- Closes the end of a robot joint over its circuit board. Datum: the joint's axis, at the tips of four threaded M3 pillars; z outward.
- Pillars: on an 87 mm circle at 45°. M3x8 button screws go in from outside.
- Housing: 125 mm across. Its end face crosses the axis at z −33.1 and rises at 25° toward +x. A lip 3.5 mm high and 119 mm wide stands on it.
- A foam gasket on that face must be pressed to 1.3 mm.
- Board inside: 108 mm across, its top at z −15.
- A self-adhesive panel, 81 mm wide and 1.5 mm thick, hides the screws.
- People touch and knock it; IP54.
- 3,000 a year.

A thin, smooth cover needed 3,000 times a year is an injection moulding. PC-ABS takes knocks.

The wall is 2.5 mm. The rim follows the slanted face 1.3 mm above it, which sets the gasket's squeeze once the bosses sit on the pillars. From the 125 mm round rim the sides lean in to a rounded square of 112 mm. The lean is smallest at the low side's corners, about 1°, so the cap leaves the mould without slides and still clears the board.

The face has a panel sunk 3 mm deep. Four 10 mm bosses hang under it, each with a 2 mm seat for the screw. The wells above the seats are 6.4 mm wide and end in the panel's floor, so the heads stay below the adhesive panel. Bosses and wells have 1.5° of draft.

The part in CadQuery (millimetres):

```python
"""Large cap. The origin lies on the joint's axis, 76.1 mm below the pillars' tips; z points outward."""

import math
import cadquery as cq

d = 125
slant_z, slant = 43, 25
cap_face, cap_corner, cap_edge, cap_wall = 112, 39, 6, 2.5
recess, recess_corner, recess_depth = 82, 16, 3
pillar_r = 43.5
boss_z = 76.1
CAP_TOP = 85
CAP_BOSS_D, CAP_WELL_D, CAP_SEAT = 10, 6.4, 2
GASKET_GAP = 1.3
DRAFT = 1.5
BOW = 9  # half the angle that a bowed side spans
PILLAR_CLEAR = 3.4
PILLAR_ANGLE = 45

cap_rim_z = slant_z + GASKET_GAP / math.cos(math.radians(slant))


def slanted_round(d, z, slant):
    """Where a plane that rises toward +x cuts a barrel of diameter d, in eight arcs."""
    cos, sin = polar(1, slant)
    return cq.Wire.assembleEdges([
        cq.Edge.makeEllipse(
            d / 2 / cos, d / 2,
            pnt=cq.Vector(0, 0, z), dir=cq.Vector(-sin, 0, cos), xdir=cq.Vector(cos, 0, sin),
            angle1=45 * k - 22.5, angle2=45 * k + 22.5)
        for k in range(8)])


def squircle(width, corner, z):
    """A square with bowed sides and round corners, in eight arcs."""
    r, (cos, sin) = width / 2, polar(1, BOW)
    side = (r - corner * (cos - sin)) / (1 - cos + sin)
    x, y, tip = r - side * (1 - cos), side * sin, (side - corner) * sin + corner / math.sqrt(2)
    quarter = [
        cq.Edge.makeThreePointArc(cq.Vector(x, -y, z), cq.Vector(r, 0, z), cq.Vector(x, y, z)),
        cq.Edge.makeThreePointArc(cq.Vector(x, y, z), cq.Vector(tip, tip, z), cq.Vector(y, x, z)),
    ]
    return cq.Wire.assembleEdges([
        arc.rotate(cq.Vector(0, 0, 0), cq.Vector(0, 0, 1), 90 * k) for k in range(4) for arc in quarter])


def polar(r, angle):
    return r * math.cos(math.radians(angle)), r * math.sin(math.radians(angle))


def pillar_holes(z):
    return cq.Workplane("XY", origin=(0, 0, z)).polarArray(pillar_r, PILLAR_ANGLE, 360, 4)


def recess_body(top, grow=0):
    """The sunk panel in a cap's face, with sloping sides."""
    floor, brim = grow / 2, recess_depth + 1 + 1.5 * grow
    return cq.Workplane(obj=cq.Solid.makeLoft([
        squircle(recess + 2 * floor, recess_corner + floor, top - recess_depth - grow),
        squircle(recess + 2 * brim, recess_corner + brim, top + 1),
    ], True))


def cap_body(inset=0):
    loft = cq.Solid.makeLoft([
        slanted_round(d - 2 * inset, cap_rim_z - inset / 10, slant),
        squircle(cap_face - 2 * inset, cap_corner - inset, CAP_TOP - inset),
    ], True)
    body = (
        cq.Workplane(obj=loft)
        .faces(">Z").edges().fillet(cap_edge - inset)
        .cut(recess_body(CAP_TOP, inset))
    )
    floor, brim = sorted(body.faces("|Z").vals(), key=lambda face: face.Center().z)
    return body.newObject(brim.innerWires()[0].Edges() + floor.Edges()).fillet(cap_wall / 2)


bosses = pillar_holes(boss_z).circle(CAP_BOSS_D / 2).extrude(CAP_TOP - boss_z, taper=-DRAFT)
cap_room = cap_body(cap_wall).cut(bosses)

# The screw wells under the insert
cap_wells = (
    pillar_holes(boss_z + CAP_SEAT).circle(CAP_WELL_D / 2).extrude(CAP_TOP - boss_z, taper=-DRAFT)
    .union(pillar_holes(boss_z).circle(PILLAR_CLEAR / 2).extrude(CAP_SEAT))
)

result = cap_body().cut(cap_room).cut(cap_wells)
```
